On the nose of an inspection drone, a flat face sloping at 39° has an opening that must be covered against rain, wind and knocks. Taking the middle of the face's lower edge as datum, the face is 67 mm wide there and 57 mm wide 68 mm up the slope; the opening runs from 24 to 55 mm up and narrows from 50 to 42 mm, and two 1.7 mm pilot holes for thread-forming screws lie 10 mm to each side, 11 mm up. The part is in plain view, and 3,000 are needed a year.

The cover has to overlap the opening enough for a bead of glue, yet stay on the flat face. A trapezium 64 mm wide at the foot and 54 at the top does both: it overlaps by at least 5 mm at the sides and ends about 1.5 mm short of the face's edges.

I mould it in PC-ABS and paint it. The field is 1.6 mm thick. Two rails, about 10 mm wide and 2.6 mm thick, run up the sides and stiffen it along its length, and their outer edges are chamfered by 1 mm. Two low raised fields break up the middle. Two 2.5 mm holes match the pilots, and the screws hold the panel while the glue sets. Nothing is undercut, so a plain two-part mould is enough.

The part in CadQuery (millimetres):

```python
"""Front panel."""

import cadquery as cq

SIDES = (1, -1)
PILOT_CLEAR = 2.5
PANEL_L = 68
PANEL_LOW = 32
PANEL_HIGH = 27
PANEL_T = 1.6
PANEL_SCREW = (10, 11)


def mirrored(half):
    """A closed outline from its right half."""
    return [*half, *[(-x, y) for x, y in reversed(half)]]


def both(*points):
    return [(side * x, y) for x, y in points for side in SIDES]


def rounded(points, radius):
    """A polygon with round corners."""
    return cq.Sketch().polygon([*points, points[0]]).vertices().fillet(radius).reset()


panel = (
    cq.Workplane("XY")
    .placeSketch(rounded(mirrored([(PANEL_LOW, 2.5), (PANEL_HIGH, PANEL_L)]), 3))
    .extrude(PANEL_T + 1)
    .faces(">Z")
    .edges()
    .chamfer(1)
)

floor = cq.Workplane("XY", origin=(0, 0, PANEL_T))
field = (  # sunk field between two rails
    floor.polyline(mirrored([(22, 0), (22, 20), (17, 48), (17, PANEL_L + 1)]))
    .close()
    .extrude(1)
)
lower_pad = floor.placeSketch(rounded(mirrored([(18, 20), (14, 46)]), 2)).extrude(0.8)
upper_pad = floor.placeSketch(rounded(mirrored([(15, 50), (15, PANEL_L - 3)]), 2)).extrude(0.5)
screws = (
    cq.Workplane("XY")
    .pushPoints(both(PANEL_SCREW))
    .circle(PILOT_CLEAR / 2)
    .extrude(5, both=True)
)

result = panel.cut(field).union(lower_pad).union(upper_pad).cut(screws)
```
